- Bell crank in a two-jaw gripper: 15 mm of piston travel must become 15 mm of jaw travel at right angles to it. Two per gripper, 800 a year.
- Datum: pivot axis, half-way up a housing pocket 30 mm high.
- Pivot: fixed 9 mm pin; bought needle bearings 9 × 13 × 10 run on it.
- Input: 8 mm pin on the piston rod, moving along a line 22 mm to the side, 7.5 mm each way. The opposite lever takes the same pin, and both must fit a 10.6 mm slot at mid-height.
- Output: an 8 mm pin runs in the jaw's slot, 7.75 to 14.5 mm above mid-height for one lever and as far below it for the opposite one.
- Forces: 0.73 kN at the input, 0.77 kN at the output; double if one jaw is blocked alone.
- One design must serve both sides.

Equal travel fixes the geometry. The input swings the lever by atan(7.5/22) = 18.8° each way, so an output arm of 23.2 mm, square to the input, moves the jaw 7.5 mm each way.

The input is an open fork, because its distance to the rod's pin changes from 22 to 23.2 mm. It is cut to 4.8 mm, just under half the lever's 10 mm. The same piece turned over laps it on the shared pin, so there is no left-hand version.

The hub is 29.8 mm long and fills the pocket without spacers. Its bore takes a needle bearing at each end, set wide apart because the jaw's force acts to one side of mid-height. The output arm has a press-fit hole for the jaw pin.

Fork faces slide under load, so the lever is milled from 16MnCr5, case-hardened 0.5 mm deep and ground at the fits. The core stays tough for the presses.

CAD program (CadQuery, mm):

```python
"""Lever."""

import math
import cadquery as cq

EDGE = 0.4  # lead-in of holes, and broken edges
ROOT_R = 0.5  # inside corners of hardened pieces
PRESS = 0.02
STROKE = 15  # of the piston and of each jaw
ARM = 22  # half the pivots' distance, and both arms of a lever square to their slides at the ends of the stroke
OUT_ARM = math.hypot(ARM, STROKE / 2)  # from a pivot to its jaw pin
ROOM_H = 30
ROD_PIN_D = 8
LEVER_T, HUB_R, LAP_X, LAP_PLAY = 10, 10.5, 12, 0.2
IN_FORK_W, OUT_ARM_W, FORK_ROOT, FORK_TIP, FORK_R, CROTCH_R = 18, 14, 21, 26.5, 2, 3.5
FORK_PLAY, FORK_LEAD = 0.04, 0.6
JAW_PIN_D = 8
NEEDLE_BEARING_OD = 13
BOSS_D = 18
END_PLAY = 0.1
BEARING_SEAT = NEEDLE_BEARING_OD - 0.03  # R6, the fit of a drawn cup in a thin steel hub
HUB_L = ROOM_H - 2 * END_PLAY


def turned(outline):
    """A solid of revolution about Z through points (diameter, z)."""
    points = [(d / 2, z) for d, z in outline]
    return cq.Workplane("XZ").polyline(points).close().revolve(360, (0, 0), (0, 1))


def through(d, length, lead=EDGE):
    """A hole from z = 0 down, with a lead-in at both ends."""
    return turned([(0, 0), (d + 2 * lead, 0), (d, -lead), (d, lead - length), (d + 2 * lead, -length), (0, -length)])


def is_crotch(edge):
    """Whether an upright edge is an inside corner between the hub and its arms."""
    c = edge.Center()
    return math.hypot(c.x, c.y) < FORK_ROOT and abs(c.y) > OUT_ARM_W / 2


def lever_blank():
    """The right lever at mid-stroke: a fork toward the rod, an arm toward the jaw."""
    fork = cq.Workplane("XY").box(FORK_TIP, IN_FORK_W, LEVER_T).translate((-FORK_TIP / 2, 0, 0))
    arm = (
        cq.Workplane("XY")
        .center(0, -OUT_ARM / 2)
        .slot2D(OUT_ARM + OUT_ARM_W, OUT_ARM_W, 90)
        .extrude(LEVER_T / 2, both=True)
    )
    slot = (
        cq.Workplane("XY")
        .center(-FORK_TIP, 0)
        .slot2D(2 * (FORK_TIP - FORK_ROOT) + ROD_PIN_D + FORK_PLAY, ROD_PIN_D + FORK_PLAY)
        .extrude(LEVER_T, both=True)
    )
    blank = cq.Workplane("XY").circle(HUB_R).extrude(LEVER_T / 2, both=True).union(fork).union(arm)
    blank = blank.edges("|Z").filter(is_crotch).fillet(CROTCH_R)
    blank = blank.edges("|Z").edges("<X").fillet(FORK_R)
    return (
        blank.cut(slot)
        .edges("|Z")
        .edges("<X")
        .filter(lambda e: abs(e.Center().y) < ROD_PIN_D / 2 + FORK_PLAY)
        .chamfer(FORK_LEAD)
    )


lever = lever_blank().union(cq.Workplane("XY").circle(BOSS_D / 2).extrude(HUB_L / 2, both=True))
lever = (
    lever.edges("%CIRCLE")
    .filter(lambda e: abs(e.radius() - BOSS_D / 2) < 0.01 and abs(e.Center().z) < LEVER_T)
    .fillet(ROOT_R)
)
lever = lever.faces("<Z or >Z").edges().chamfer(EDGE)

# the two input forks lap each other
lap = (
    cq.Workplane("XY")
    .box(FORK_TIP, 2 * HUB_R, LEVER_T)
    .edges("|Y")
    .fillet(ROOT_R)
    .translate((-LAP_X - FORK_TIP / 2, 0, LEVER_T / 2 - LAP_PLAY))
)
lever = lever.cut(lap)
lever = lever.cut(through(BEARING_SEAT, HUB_L).translate((0, 0, HUB_L / 2)))
lever = lever.cut(through(JAW_PIN_D - PRESS, LEVER_T).translate((0, -OUT_ARM, LEVER_T / 2)))

result = lever
```
